Kneading needs a spiral that pulls the dough together and pushes it down into the bowl. This is the hook for the spindle that turns anticlockwise seen from above. A second spindle, 39 mm away, turns the other way with its own hook.

Datum: the lower end of the hook's steel shank, on the spindle axis. The shank is 6 mm in diameter, with a socket 3.96 mm in bore and 10 mm deep, open downward. After assembly its wall is punched inward from two opposite sides, 7 mm above the datum, with a 1.8 mm punch, so as to lock the hook against turning and pulling.

Dough loads the hook with 0.6 Nm and about 20 N of side drag, acting some 60 mm below the datum. It touches food and goes through the dishwasher. One per mixer, 300,000 a year.

Round wire has no edges to trap dough and can be bent in one pass, so I choose 4 mm stainless 304, formed on a CNC bender and polished. Cast or forged hooks would need trimming.

The side drag decides the size: 20 N x 60 mm is 1.2 Nm, or 190 MPa in 4 mm wire. Drawn wire bears that; soft annealed wire would be near its limit. The torque adds only 48 MPa of shear.

The spindle turns anticlockwise from above, so the spiral is right-handed: turning in place, it drives the dough downward. It is built from equal bends of 58 degrees at 14 mm radius, each turned 41 degrees from the last. The tightest bend is 7 mm, well above the wire's own diameter, so it does not crack. About 218 mm of wire is used.

The top 27 mm is straight, and 10 mm of it presses into the socket with 0.04 mm of interference. A 2 mm cross hole, 3 mm from the end, receives the punched wall.

CAD program (CadQuery, mm):

```python
"""Right hook. z points up from the upper end of the shank, so the datum, its lower end, is at z = -96."""

import math
import cadquery as cq

SHANK = 6
HOOK_SHANK = 96
HOOK_WIRE = 4
HOOK_SOCKET = 10
HOOK_NECK = 17
HOOK_TAIL = 15
HOOK_BENDS = [(0, 55, 8), (144, 100, 9), (76, 58, 14), *[(41, 58, 14)] * 6, (120, 53, 7), (-75, 16, 95), (0, 168, 7)]  # turn, bend, radius
STAKE_AT = 3
STAKE_D = 2


def sin(degrees):
    return math.sin(math.radians(degrees))


def cos(degrees):
    return math.cos(math.radians(degrees))


def bent_wire(d, start, heading, toward, feed, bends, tail):
    """Round wire that runs straight, through (turn, bend, radius) bends, and straight again."""
    start, heading, toward = cq.Vector(start), cq.Vector(heading), cq.Vector(toward)
    profile = cq.Workplane(cq.Plane(start, toward, heading)).circle(d / 2)
    p = start + heading * feed
    edges = [cq.Edge.makeLine(start, p)]
    for turn, angle, r in bends:
        toward = toward * cos(turn) + heading.cross(toward) * sin(turn)
        points = [p + heading * (r * sin(a)) + toward * (r * (1 - cos(a))) for a in (0, angle / 2, angle)]
        edges.append(cq.Edge.makeThreePointArc(*points))
        p = points[-1]
        heading, toward = heading * cos(angle) + toward * sin(angle), toward * cos(angle) - heading * sin(angle)
    edges.append(cq.Edge.makeLine(p, p + heading * tail))
    return profile.sweep(cq.Wire.assembleEdges(edges))


def hook_path(hand):
    return (0, 0, HOOK_SOCKET - HOOK_SHANK), (0, 0, -1), (1, 0, 0), HOOK_SOCKET + HOOK_NECK, [(hand * turn, angle, r) for turn, angle, r in HOOK_BENDS], HOOK_TAIL


hand = 1

stake = (
    cq.Workplane("XZ", origin=(0, 0, HOOK_SOCKET - HOOK_SHANK - STAKE_AT))
    .circle(STAKE_D / 2)
    .extrude(SHANK / 2, both=True)
)

result = bent_wire(HOOK_WIRE, *hook_path(hand)).cut(stake)
```
